A keyboard drawer slides out of a shallow sheet-steel housing on two ball slides. I need the part that holds the fixed half of each slide, one on each side.

Measure forwards from the housing's rear face and up from its underside. The slide is 250 mm long and 35 mm high. It lies from 11 to 261 mm forward, with its centre line 44 mm up, and takes M4 x 6 screws into its own threads at 46 and 224 mm. Its flat back bears on your part.

The housing's floor and rear wall are 1.5 mm steel, and the floor's bend at the rear fills the last 3 mm. The inside of the front wall is at 263.5 mm and the lid at 98 mm up. The lid's front ledge, 1.5 mm steel, lies against the inside of that wall, back to 262 mm, and hangs down to 71.5 mm. Drawer and contents weigh about 3.5 kg and come out 180 mm.

300 a year, indoors.

The slide needs a flat, upright wall along its whole length. A plain rectangle of DC01, laser cut and welded by its lower edge to the housing's floor, gives that without a bend.

It runs from 5 to 262 mm forward. That backs all 250 mm of slide, clears the floor's rear bend by 2 mm and stays 1.5 mm short of the front wall. It stands on the floor and rises to 71 mm, above the slide's upper edge at 61.5 mm and 0.5 mm below the lid's front ledge.

As only the lower edge is held, a sideways push on the drawer bends the wall. I make it 3.04 mm thick; that is eight times as stiff as the housing's 1.5 mm sheet. An M4 x 6 screw then still reaches 3 mm into the slide.

Two plain 4.5 mm holes take the screws.

CAD program (OpenSCAD, mm):

```openscad
// Drawer cheek.

$fn = 96;

T = 1.52;  // sheet of skins and covers; every bend has one thickness as its inner radius
TB = 3.04;  // sheet of brackets
CLEAR_4 = 4.5;  // ISO 273
DRAWER_Z = [14, 83];
RUNNER_Z = 44;
RUNNER_Y = -261;
RUNNER_HOLES = [37, 215];
eps = 0.01;

module box(x, y, z) {
    translate([x[0], y[0], z[0]])
        cube([x[1] - x[0], y[1] - y[0], z[1] - z[0]]);
}

module cheek() {
    difference() {
        box([-TB / 2, TB / 2], [RUNNER_Y - 1, -5], [T, DRAWER_Z[1] - 12]);
        for (along = RUNNER_HOLES)
            translate([0, RUNNER_Y + along, RUNNER_Z])
                rotate([0, 90, 0])
                    cylinder(d = CLEAR_4, h = TB + 2 * eps, center = true);
    }
}

cheek();
```
